Design the swinging link that ties a leg strap to the back of a hip unit on a wearable lifting aid.

The datum is the pivot, with the strap's line of pull at rest as zero degrees. The link turns on a brass bush 8 mm across, which leaves 2.2 mm between its flange and the seat. A webbing tape, 20 mm wide and 1 mm thick, loops round the link's outer end and pulls with 125 N in a deep stoop. The link follows the thigh and must stop after 30 degrees one way and 10 the other, against two fixed 8 mm pegs. Both stand 18.5 mm from the pivot, at +96.5 and -76.5 degrees.

It works against sweat-damp cloth, some hundreds of swings an hour. Two per suit, 4,000 a year.

The link is a flat plate of 304 stainless, laser cut. It needs no paint that the webbing would rub off, and tumbling rounds the edges that the tape bears on. At 2 mm it turns in the 2.2 mm gap with 0.2 mm of end play, and its 8.4 mm hole runs freely on the bush.

A slot 21 mm wide and 4 mm long takes the 20 mm tape. The bar beyond it is 3.4 mm deep. As a simple beam under 125 N it sees 125 × 21 / 8 = 328 N mm on 3.85 mm³, or 85 MPa, well under the steel's yield of about 215.

The outline widens from 13 mm at the heel to 28 mm at the slot. Its straight flanks, about 21 degrees off the pull, meet the pegs side-on at the two ends of the swing, so the plate is its own stop.

CAD program (build123d, mm):

```python
"""Anchor link."""

import math
from typing import NamedTuple
from build123d import *

WIDE_WEBBING = 20
SLOT_PLAY = 1  # of webbing in a slot
LINK_HEEL = (-9, 6.5)
LINK_SHOULDER = (11, 14)
LINK_THICK, LINK_BAR_AT, LINK_BAR = 2, 18, 3.4
BUSH_D = 8
BUSH_PLAY = 0.4


def outline(corners, z=0):
    """The face inside an outline."""
    with BuildSketch() as sketch:
        Polygon(*[corner[:2] for corner in corners], align=None)
        for x, y, radius in corners:
            if radius:
                fillet(sketch.vertices().sort_by_distance((x, y, 0))[0], radius)
    return Pos(0, 0, z) * sketch.face()


def rectangle(x0, x1, y0, y1, radius=0):
    return [(x0, y0, radius), (x1, y0, radius), (x1, y1, radius), (x0, y1, radius)]


class Blank(NamedTuple):
    """A flat piece with its bends. place: where the flat lies in the piece; marks: named frames in the piece."""
    thickness: float
    corners: list
    holes: list = ()
    windows: list = ()
    folds: list = ()
    place: Location = Location()
    marks: dict = {}


def k_factor(radius, thickness):
    return 0.38 if radius <= thickness else 0.43 if radius <= 3 * thickness else 0.5


def allowance(fold, thickness):
    return math.radians(abs(fold.angle)) * (fold.radius + k_factor(fold.radius, thickness) * thickness)


def fold_start(fold, thickness):
    """The frame at which a bend begins, with x across it."""
    return Pos(fold.x, fold.y) * Rot(0, 0, fold.heading) * Pos(-allowance(fold, thickness) / 2, 0)


def fold_move(fold, thickness, share=1):
    """How the flat moves beyond that share of a bend."""
    axis = thickness + fold.radius if fold.angle > 0 else -fold.radius
    start = fold_start(fold, thickness)
    turn = Pos(0, 0, axis) * Rot(0, -fold.angle * share, 0) * Pos(-allowance(fold, thickness) * share, 0, -axis)
    return start * turn * start.inverse()


def flat_face(blank):
    with BuildSketch() as sketch:
        add(outline(blank.corners))
        for window in blank.windows:
            add(outline(window), mode=Mode.SUBTRACT)
        for x, y, d in blank.holes:
            with Locations((x, y)):
                Circle(d / 2, mode=Mode.SUBTRACT)
    return sketch.face()


def bend_zone(face, fold, thickness):
    """The solids in one bend, through cross sections of the blank."""
    start, width = fold_start(fold, thickness), allowance(fold, thickness)
    local, count = start.inverse() * face, max(6, round(abs(fold.angle) / 8))
    rows = []
    for k in range(count + 1):
        u = width * k / count
        cuts = local.intersect(Edge.make_line((u, -300), (u, 300))).edges()
        rows.append(sorted(sorted(end.Y for end in cut.vertices()) for cut in cuts))
    for spans in zip(*rows):
        sections = []
        for k, (v0, v1) in enumerate(spans):
            u = width * k / count
            section = Wire.make_polygon([(u, v0, 0), (u, v1, 0), (u, v1, thickness), (u, v0, thickness)])
            sections.append(fold_move(fold, thickness, k / count) * start * section)
        if all(math.dist(span, spans[0]) < 1e-6 for span in spans):
            height = thickness + fold.radius if fold.angle > 0 else -fold.radius
            axis = Axis((0, 0, height), (0, -fold.angle, 0)).located(start)
            yield Solid.revolve(Face(sections[0]), abs(fold.angle), axis)
        else:
            yield Solid.make_loft(sections)


def folded(blank):
    """The blank, bent from one end to the other."""
    face = flat_face(blank)
    thickness, place, rest, solids = blank.thickness, blank.place, face, []
    for fold in blank.folds:
        start = fold_start(fold, thickness)
        before = start * Pos(-1000, 0) * Face.make_rect(2000, 2000)
        after = start * Pos(1000 + allowance(fold, thickness), 0) * Face.make_rect(2000, 2000)
        solids += [place * Solid.extrude(flat, (0, 0, thickness)) for flat in rest.intersect(before).faces()]
        solids += [place * zone for zone in bend_zone(face, fold, thickness)]
        rest, place = Compound(rest.intersect(after).faces()), place * fold_move(fold, thickness)
    solids += [place * Solid.extrude(flat, (0, 0, thickness)) for flat in rest.faces()]
    return solids[0].fuse(*solids[1:], tol=1e-4) if blank.folds else solids[0]


def webbing_slot(x0, x1, webbing):
    half = (webbing + SLOT_PLAY) / 2
    return rectangle(x0, x1, -half, half, 1)


def anchor_link_blank():
    end, slot = LINK_BAR_AT + LINK_BAR / 2, LINK_BAR_AT - LINK_BAR / 2
    flank = [(*LINK_HEEL, 7), (*LINK_SHOULDER, 6), (end, LINK_SHOULDER[1], 2)]
    corners = [(x, -y, r) for x, y, r in flank] + flank[::-1]
    return Blank(LINK_THICK, corners, [(0, 0, BUSH_D + BUSH_PLAY)], [webbing_slot(slot - 4, slot, WIDE_WEBBING)])


blank = anchor_link_blank()

with BuildPart() as piece:
    add(folded(blank))

result = piece.part
```
